Design the large stop button on top of a robotic mower. Anyone must be able to hit it anywhere, with a fist or a shoe. Datum: the floor of its well, on the axis of a guide tube.

- **Tube:** 34 high; the bore runs on through the 3 mm floor, 8.8 at its lower end, opening upward by 0.6° a side.
- **Panel opening:** 63.9 × 36.9, centred; the panel's surface is about 27 up.
- **Spring round the tube:** 18 outside, 38 long at rest, pushing with 9 N.
- **Sensors:** they need two magnets, 6 across and 3 thick, on edge with their axes fore and aft and their south poles to the rear. Centres at rest are 15 to each side, 15.5 behind the axis and 12.3 up. Travel is 4.
- **Sensor box:** its front wall is 18.7 behind the axis.

The button must not turn, jam or come off. The well is drained but wet, and the sun is strong. 10,000 a year.

A wide button pressed at one end wants to tip and jam, so guidance comes first. A stem 41 mm long runs in the full 37 mm of bore. It is 8.5 mm at its foot and has the bore's own 0.6° taper. With 0.3 mm of play it tips by 0.3 / 37, about half a degree.

The cap is 63.2 × 36.2 mm, which leaves 0.35 mm round it in the panel and stops it turning. It stands about 13 mm proud. Its 2 mm roof lies 38 mm up and lands on the tube after exactly 4 mm, so a blow goes into the tube.

A ring under the roof centres the spring. The stem is cored for a 4.8 mm thread-forming screw, 4.0 mm at the mouth and 3.7 mm at the screw's tip, which with a washer under the floor keeps the button in. Two legs hang down at the rear, each with a slot that takes its magnet from below. The slot is open and takes the magnet either way round, so each is glued in, with its south pole checked to be at the rear: a reversed one would read as released when the button is pressed.

ASA keeps its colour in the sun, and everything draws in one direction from a simple mould.

CAD program (CadQuery, mm):

```python
"""Stop button. Its stem runs in the shell's tube, and a screw in the stem holds it against the spring.

It is drawn where it stands in the mower: the brief's datum is at (0, STOP_Y, WELL_FLOOR), and +y points to the rear.
"""

import math
import cadquery as cq

WALL = 3
FINE_DRAFT = 0.6  # ribs, bosses and deep bores
MAGNET_D, MAGNET_H = 6, 3  # across and thick; they stand on edge, south pole to the rear
WELL_FLOOR = 222
STOP_Y = 19
STOP_W = 63
STOP_L = 36
STOP_TOP = 262
STOP_COLLAR = 242
STOP_STEM = 8.5
STOP_SEAT = WELL_FLOOR - WALL
STOP_MAGNETS = [(15, 34.5), (-15, 34.5)]
STOP_MAGNET_Z = 234.3


def oblong(x0, x1, y0, y1, z0, z1):
    """A block with these sides at z0, extruded to z1 and drawn in by the draft."""
    return (
        cq.Workplane("XY", origin=((x0 + x1) / 2, (y0 + y1) / 2, z0))
        .rect(x1 - x0, y1 - y0)
        .extrude(z1 - z0, taper=FINE_DRAFT)
    )


def boss(d, z0, z1):
    """A round boss on the button's axis, d across at its free end z1."""
    height = abs(z1 - z0)
    root = d / 2 + height * math.tan(math.radians(FINE_DRAFT))
    way = cq.Vector(0, 0, 1 if z1 > z0 else -1)
    return cq.Workplane(obj=cq.Solid.makeCone(root, d / 2, height, cq.Vector(0, STOP_Y, z0), way))


def cored(d, mouth, end):
    """A hole on a tapered core pin, d across at half its depth."""
    return boss(d - abs(end - mouth) * math.tan(math.radians(FINE_DRAFT)), mouth, end)


def stop_outline(grow):
    return cq.Sketch().rect(STOP_W + 2 * grow, STOP_L + 2 * grow).vertices().fillet(6 + grow)


low, roof, pocket_r = STOP_COLLAR - 2, STOP_TOP - 2, MAGNET_D / 2 + 0.08
foot = STOP_MAGNET_Z - pocket_r

button = (
    cq.Workplane("XY", origin=(0, STOP_Y, low))
    .placeSketch(stop_outline(0.1))
    .extrude(STOP_TOP - low, taper=FINE_DRAFT)
    .faces(">Z")
    .edges()
    .fillet(2.5)
)
room = (
    cq.Workplane("XY", origin=(0, STOP_Y, low))
    .placeSketch(stop_outline(-1.9))
    .extrude(roof - low, taper=FINE_DRAFT)
    .faces(">Z")
    .edges()
    .fillet(1)
)
seat = (  # the spring's seat
    cq.Workplane("XZ", origin=(0, STOP_Y, roof))
    .polyline([(9.4, -3), (10.6, -3), (10.7, 0), (9.3, 0)])
    .close()
    .revolve(360, (0, 0), (0, 1))
)
button = (
    button.cut(room)
    .union(seat)
    .union(boss(STOP_STEM, roof, STOP_SEAT))
    .cut(cored(3.6, STOP_SEAT, roof - 1))
)

for x, y in STOP_MAGNETS:  # a leg for each magnet, which slides into a slot from below
    button = (
        button.union(oblong(x - 4.6, x + 4.6, y - 3.2, y + 1.5, roof, low))
        .union(oblong(x - 4.39, x + 4.39, y - 2.99, STOP_Y + STOP_L / 2 + 0.1, low, foot))
        .cut(
            oblong(
                x - pocket_r - 0.05,
                x + pocket_r + 0.05,
                y - MAGNET_H / 2 - 0.15,
                y + MAGNET_H / 2 + 0.08,
                foot,
                STOP_MAGNET_Z + MAGNET_D / 2,
            )
        )
        .cut(oblong(x - 2.2, x + 2.2, y - MAGNET_H / 2 + 0.2, y + 1, STOP_MAGNET_Z, roof - 2))
    )

result = button
```
